- Holds a small steel sensor box above a vehicle's deck and leads two cables up into it, out of the weather.
- Datum: the deck's top, at the centre of a 40 mm hole.
- The box's underside is 88 mm up, with a 25 mm hole on the same axis. The box is 70 mm wide, but its long edges are rounded to 6 mm, so the underside is flat over 58 mm.
- Box, gas sensor and antenna weigh about 3 kg. People will grab the box: allow 500 N sideways at its top, 158 mm up.
- A water tank's wall stands 37 mm inboard; the deck's flat top ends 29.5 mm outboard, where it bends down on a 10 mm radius.
- Hose spray, heat and vibration. Both deck and box are 4 mm mild steel.
- One for each vehicle, 60 a year.

A round tube does both jobs: it supports the box and shields the cables, with no joint for spray to enter once both ends are welded round. A folded bracket would leave the cables in the open.

The diameter has to cover the 40 mm hole and leave room for a weld, yet hardly pass the deck's flat top. I choose 60 mm tube with a 3 mm wall: the 54 mm bore clears the hole by 7 mm all round, and the outside stays 7 mm from the tank and passes the start of the bend by only 0.5 mm. At the top it passes the box's flat by 1 mm on each side, where the rounded edge leaves a gap of less than 0.1 mm, which the weld closes. It is mild steel, like the sheets it joins.

Strength is no concern. A 500 N grab gives 500 x 0.158 = 79 N m at the foot. The section modulus is 7,290 mm3, so the stress is 11 MPa. The wall suits welding to 4 mm sheet. The part needs two square saw cuts, 88 mm apart, and paint.

CAD program (build123d, mm):

```python
"""Sensor post."""

from build123d import *

VENT_D = 60
VENT_WALL = 3
SENSOR_POST_H = 88


def half_section(*corners):
    """What is revolved about Z, through (diameter, z) corners; a third number chamfers that corner."""
    spots, points = [Vector(c[0] / 2, 0, c[1]) for c in corners], []
    for k, (corner, spot) in enumerate(zip(corners, spots)):
        beside = (spots[k - 1], spots[(k + 1) % len(spots)])
        points += [spot + (p - spot).normalized() * corner[2] for p in beside] if len(corner) == 3 else [spot]
    return Face(Wire.make_polygon(points))


bore = VENT_D - 2 * VENT_WALL
outside = VENT_D
length = SENSOR_POST_H
edge = 0

with BuildPart() as ring:
    revolve(half_section(*[(d, z, edge)[:3 if edge else 2] for d, z in ((bore, 0), (outside, 0), (outside, length), (bore, length))]))

result = ring.part
```
